Under each large heating bar of a sample-preparation instrument goes a piece that keeps its heat out of the steel tray below. There are two such bars in a machine, so 1,200 pieces a year.

Datum: the centre of the bar's underside. The bar is 40 x 191 mm and runs at up to 120 °C; a cut-out trips at 140 °C. A foil heater of 80 W, 36 x 172 mm and 0.3 mm thick, is bonded to the middle of the underside. Its leads and cut-out hang 10 mm down through a slot in the tray. Two M3 screws, 91.5 mm either side of the centre on the long axis, pull the bar down onto the tray.

Sample wells stand in the bar, so its height must not creep. Spilled water and ethanol must be kept from the foil. Loss through the piece should stay below 20 W.

A full sheet would press on the foil and block its leads, so the piece is a frame. Its opening, 37 x 174 mm, clears the foil by 0.5 mm at the sides and 1 mm at the ends. The outside is 44 x 194 mm, and two 4 mm holes pass the screws.

I choose PEEK, 2 mm thick. It keeps most of its stiffness at 140 °C under the screws, where PTFE would creep and let the bar sink. The bar touches about 1,180 mm² of it, so at 100 K difference the loss is 0.25 x 0.00118 / 0.002 x 100 = 15 W.

The unbroken frame closes the gap all round, and bedding it in silicone seals it against spills. It is flat with no threads, so it is laser-cut from sheet and needs no tool.

CAD program (FreeCAD, mm):

```python
"""Lysis insulator."""

import FreeCAD as App
import Part
from FreeCAD import Vector

PAD_T = 2
BAR_L = 191
LYSIS_BAR = (40, 18)
BAR_SCREW_Y = BAR_L / 2 - 4
MAT_L = 172
wide = LYSIS_BAR[0]


def rounded_plate(width, length, radius):
    """Plate centred on the origin, top at z = 0, with rounded corners."""
    plate = Part.makeBox(width, length, PAD_T, Vector(-width / 2, -length / 2, -PAD_T))
    corners = [e for e in plate.Edges if abs(e.Vertexes[0].Z - e.Vertexes[1].Z) > PAD_T / 2]
    return plate.makeFillet(radius, corners)


pad = rounded_plate(wide + 4, BAR_L + 3, 2)
pad = pad.cut(rounded_plate(wide - 3, MAT_L + 2, 1))
for y in (-BAR_SCREW_Y, BAR_SCREW_Y):
    pad = pad.cut(Part.makeCylinder(2, PAD_T, Vector(0, y, -PAD_T)))

result = pad
Part.show(result)
```
